This is the removable back of a wafer grinder's cabinet, 40 a year. Seen from behind, x runs from the middle and heights from the floor.

It covers 860 mm of width from 122 to 1715 mm. Side panels and roof meet it 49 mm in from its outer face. The cabinet's edges are rounded to 40 mm; separate pieces close the two top corners. Four brackets hang it on the frame.

Hatches (x, height; size):
- drives: 30, 1548; 620 x 200
- hoses: -120, 900; 440 x 560
- valves: 110, 295; 400 x 200

Each cover has six M4 screws, 11 mm outside the opening's edges. The covers weigh about 9 kg together.

Connections:
- M20 fittings: -335, 1475; -180, 186; -240, 186
- M33 drain: -230, 380
- 50 mm exhaust stub, fixed to the chamber inside: 0, 1250
- M5 earth stud, welded to the inner face, for the back's earth wire: -330, 1545

The room is clean and dry; hoses may drip.

One 2 mm DC01 sheet, laser-cut and bent, makes the back, all but its two top corners. Opened out it measures about 920 x 1620 mm. At 40 a year the laser cuts every opening without a tool.

Both sides and the top are rolled back at a 40 mm outside radius and run on 9 mm straight, which brings their edges to the seam at 49 mm. The three hatches take out much of the face, and these deep edges keep the rest stiff. The side rolls end in mitres at the top, where the corner pieces are welded in.

Two millimetres hold fewer than three turns of M4, so the covers' 18 screws get 5.4 mm holes for pressed-in nuts. The hatch corners have 8 mm radii.

The M20 fittings have 20.5 mm holes and the drain 33.5 mm. The exhaust hole is 54 mm, because its stub belongs to the chamber and needs 2 mm all round to find its place. Powder coating follows welding. The earth stud and its seat are masked from it, because the mains cord enters here and the earth wire's lug must lie on bare metal.

The part in CadQuery (millimetres):

```python
"""Rear fascia, seen from behind: x runs from its middle, y is the height from the floor, and z (UP) points out of its outer face, which lies on z = 0."""

import math
import cadquery as cq

UP = (0, 0, 1)
LEFT = (-1, 0, 0)
BACK = (0, 1, 0)
SIDES = (-1, 1)
WIDTH = 860
HEIGHT = 1715
SKIRT_Z = 122  # lower edge of the skin
SKIN = 2
EDGE_R = 40
ROLL_X, ROLL_Z = WIDTH / 2 - EDGE_R, HEIGHT - EDGE_R
FASCIA_D, MITRE_GAP = 49, 0.4
UPPER_HATCH, MIDDLE_HATCH, LOWER_HATCH, COVER_LAP = (30, 1548, 620, 200), (-120, 900, 440, 560), (110, 295, 400, 200), 22
REAR_HATCHES = (UPPER_HATCH, LOWER_HATCH, MIDDLE_HATCH)
CLINCH = {4: (5.4, 7.9, 2), 6: (8.7, 11, 4)}  # self-clinching nuts: hole, body and height
MAINS_AT, EXHAUST_AT = (-335, 1475), (0, 1250)
INLETS_AT = [(x, 186) for x in (-180, -240)]
DRAIN_X = 230
DRAIN_Z = 380
DRAIN_D = 32
EXHAUST_D = 50


def polar(r, angle):
    return r * math.cos(math.radians(angle)), r * math.sin(math.radians(angle))


def drill(d, points):
    """Cutters for holes through the skin."""
    return cq.Workplane("XY").pushPoints(points).circle(d / 2).extrude(-SKIN)


def cover_screws(hatch):
    x, y, width, height = hatch
    return [(x + i * (width + COVER_LAP) / 2, y + j * (height + COVER_LAP) / 2) for i in (-1, 0, 1) for j in SIDES]


def rolled_edge(plane, length, mitred=False):
    """A quarter round along the plane's normal that runs on in a lip; it leaves the face at +x and may have a mitre at its far end."""
    inner = EDGE_R - SKIN

    def tip(angle):
        return length + polar(inner, angle)[1] - MITRE_GAP

    high = tip(90) if mitred else length
    edge = (
        cq.Workplane("XY")
        .moveTo(inner, 0)
        .lineTo(EDGE_R, 0)
        .threePointArc(polar(EDGE_R, 45), (0, EDGE_R))
        .lineTo(0, inner)
        .threePointArc(polar(inner, 45), (inner, 0))
        .close()
        .extrude(high + 1 if mitred else high)
    )
    if mitred:  # cut square to the sheet, which leaves a vee for the dressed weld
        far = 1.5 * length
        sections = [
            [cq.Vector(*polar(r, a), z) for r, z in ((inner - 1, tip(a)), (EDGE_R + 1, tip(a)), (EDGE_R + 1, far), (inner - 1, far))]
            for a in range(-15, 106, 10)
        ]
        waste = cq.Solid.makeLoft([cq.Wire.makePolygon(points, close=True) for points in sections])
        edge = edge.cut(cq.Workplane(obj=waste))
    lip = (
        cq.Workplane("XY")
        .box(FASCIA_D - EDGE_R, SKIN, high, centered=False)
        .translate((EDGE_R - FASCIA_D, inner, 0))
    )
    return cq.Workplane(obj=edge.union(lip).val().moved(cq.Location(plane)))


def fascia_shell():
    """A face with its sides and top rolled back."""
    half = [(ROLL_X, SKIRT_Z), (ROLL_X, ROLL_Z - MITRE_GAP), (ROLL_X - MITRE_GAP, ROLL_Z)]
    face = cq.Workplane("XY").polyline(half + [(-x, z) for x, z in half[::-1]]).close().extrude(-SKIN)
    top = rolled_edge(cq.Plane((ROLL_X - MITRE_GAP, ROLL_Z, -EDGE_R), UP, LEFT), 2 * (ROLL_X - MITRE_GAP))
    side = rolled_edge(cq.Plane((ROLL_X, SKIRT_Z, -EDGE_R), UP, BACK), ROLL_Z - SKIRT_Z, mitred=True)
    return face.union(top).union(side).union(side.mirror("YZ"))


fascia = fascia_shell()
for hatch in REAR_HATCHES:
    opening = cq.Workplane("XY").center(*hatch[:2]).rect(*hatch[2:]).extrude(-SKIN).edges("|Z").fillet(8)
    fascia = fascia.cut(opening).cut(drill(CLINCH[4][0], cover_screws(hatch)))
fascia = fascia.cut(drill(20.5, [MAINS_AT, *INLETS_AT]))
fascia = fascia.cut(drill(DRAIN_D + 1.5, [(-DRAIN_X, DRAIN_Z)]))
fascia = fascia.cut(drill(EXHAUST_D + 4, [EXHAUST_AT]))

result = fascia
```
